An emergency stop button has to stand behind a rover's deck where a palm finds it at once. Datum: the deck's rear top edge, level with the button.

The button's axis is upright, 50 mm behind the deck. It stands on a face 59 mm below the datum, so its 30 mm head ends below the deck's top. It mounts in a 16 mm hole with a nut beneath, and its contacts hang 34 mm below the face. The deck's end, 40 mm high, has three M4 threads 9 deep: one 16 below the datum on the centre line, two 35.5 below at 11 to each side. An aerial stands 60 mm to one side.

Allow 100 N from a hard slap. It should be seen as part of an emergency stop. Two a year.

One bend in 3 mm 5052 makes an angle: a wall against the deck's end and a shelf for the button. The alloy takes the 3 mm inside radius without cracking, and laser and brake need no tooling.

The shelf is 46 wide with a round end, so there is no corner to catch a hand. It leaves more than 30 mm to the aerial. The hole is 16.2.

A slap of 100 N, 48.5 mm out from the wall's middle, bends it by 4.9 N m. On 46 x 3 mm that is 4,850 / 69 = 70 MPa, well under the sheet's yield. The wall levers about the deck's lower edge, so the top screw matters most: 100 x 50 / 24 = about 210 N, easy for an M4. The wall therefore runs up past it, to 10 mm below the deck's top.

Yellow paint marks it as the stop.

CAD program (CadQuery, mm):

```python
"""Stop bracket. Origin on the button's axis, in the face that it stands on."""

import cadquery as cq

STOP_OUT = 50
STOP_Z = -59
STOP_HOLE = 16.2
STOP_W, STOP_T, STOP_TOP = 46, 3, -10  # the bracket
STOP_SCREWS = [(0, -16), (-11, -35.5), (11, -35.5)]


t, high = STOP_T, STOP_TOP - STOP_Z
side = [(-STOP_OUT, high), (-STOP_OUT, -t), (0, -t), (0, 0), (t - STOP_OUT, 0), (t - STOP_OUT, high)]
bracket = cq.Workplane("YZ").polyline(side).close().extrude(STOP_W / 2, both=True)
for (y, z), radius in (((-STOP_OUT, -t), 2 * t), ((t - STOP_OUT, 0), t)):
    bracket = bracket.edges("|X").edges(cq.selectors.NearestToPointSelector((0, y, z))).fillet(radius)

screws = (
    cq.Workplane("XZ", origin=(0, -STOP_OUT, -STOP_Z))
    .pushPoints(STOP_SCREWS)
    .circle(4.5 / 2)
    .extrude(-t)
)
bracket = (
    bracket.union(cq.Workplane("XY").circle(STOP_W / 2).extrude(-t))
    .cut(cq.Workplane("XY").circle(STOP_HOLE / 2).extrude(-t))
    .cut(screws)
)

result = bracket
```
